Four lead-acid batteries of 0.96 kg, each 61 mm wide, 178 mm high and 35 mm thick, lie flat one on another against the mounting plate of a wall cabinet, and a holder must carry their 38 N and keep them from toppling while they are changed. With the datum on the plate below the stack's centre (x right, y up, z out of the plate), the batteries' tabs stick out of the left face, x -30.5, at y ±75, and the plate ends at x 32. Foam pads 50 mm wide and 120 mm long, compressed from 8 to 5.5 mm, at which they press with about 25 kPa, lie under the stack and above its upper end, and a 25 mm strap round plate, holder and stack takes the forward pull. The plate has four M4 threads for it, at x ±15 and y -72.25 and 77.75; 2,000 holders are needed a year.

The batteries need support below, above, behind and on one side, and free access to the tabs on the other. One sheet does that: a base on the plate, a cheek on the right and two shelves bent from the cheek. It is galvanised steel, 1.52 mm thick, laser cut and bent on the brake, base first.

The shelves are 183.5 mm apart inside, which is one battery and one compressed pad. The lower one carries the batteries' 38 N and the push of the pad above them, 50 x 120 mm at 25 kPa or 150 N, together 188 N at 30.5 mm from the cheek. Over its 135 mm depth that gives 5,730 / 52 = 110 MPa, below the 140 MPa at which even soft galvanised sheet yields.

Base and shelves end 5 mm short of the batteries' left face, so they stay clear of the tabs. The cheek's outer face lies flush with the plate's edge, where the strap passes round it.

The holder is 140 mm high. The top battery lies between 112 and 147 mm. With the strap undone the pad behind the stack swells and pushes it out by up to 2.5 mm, so at least 25 mm of it is still held. The four screw holes are 150 mm apart in height, beyond the ends of the 120 mm pad.

The model, in CadQuery:

```python
"""Battery retainer. Stays on the plate. With the strap undone the batteries stand on its lower shelf, and the upper one keeps them from toppling; it is open on the side of their tabs.
The origin lies on the plate midway between the shelves, 2.75 mm above the datum below the stack's centre."""

import cadquery as cq

BEND = 1.5
SCREW_HOLE = 4.8
BATTERY = (61, 178, 35)
RETAINER_T, RETAINER_HIGH, RETAINER_SHORT, RETAINER_PITCH = 1.52, 140, 5, (30, 150)
PAD_FITTED = 5.5
CORNER = 3
RETAINER_X, RETAINER_Y = (BATTERY[0] + RETAINER_T) / 2, (BATTERY[1] + PAD_FITTED + RETAINER_T) / 2
RETAINER_EDGE, RETAINER_BASE = RETAINER_SHORT - BATTERY[0] / 2, 2 * (RETAINER_Y - RETAINER_SHORT)


def block(x, width, z, bends, r):
    """A block from the open side to x and from z to the top, with its bends rounded to radius r."""
    return (
        cq.Workplane("XY", origin=(RETAINER_EDGE, 0, z))
        .box(x - RETAINER_EDGE, width, RETAINER_HIGH - z, centered=(False, True, False))
        .edges(bends)
        .fillet(r)
    )


outside, inside = RETAINER_X + RETAINER_T / 2, RETAINER_X - RETAINER_T / 2

base = block(outside, RETAINER_BASE, 0, "|Y and >X and <Z", BEND + RETAINER_T).cut(
    block(inside, RETAINER_BASE, RETAINER_T, "|Y and >X and <Z", BEND)
)
shelf = block(outside, 2 * RETAINER_Y + RETAINER_T, RETAINER_SHORT, "|Z and >X", BEND + RETAINER_T).cut(
    block(inside, 2 * RETAINER_Y - RETAINER_T, RETAINER_SHORT, "|Z and >X", BEND)
)

retainer = (
    base.union(shelf)
    .edges("<X")
    .filter(lambda e: e.Length() < 2 * RETAINER_T)
    .fillet(CORNER)
    .faces("<Z")
    .workplane(origin=(0, 0, 0))
    .rarray(*RETAINER_PITCH, 2, 2)
    .hole(SCREW_HOLE)
)

result = retainer
```
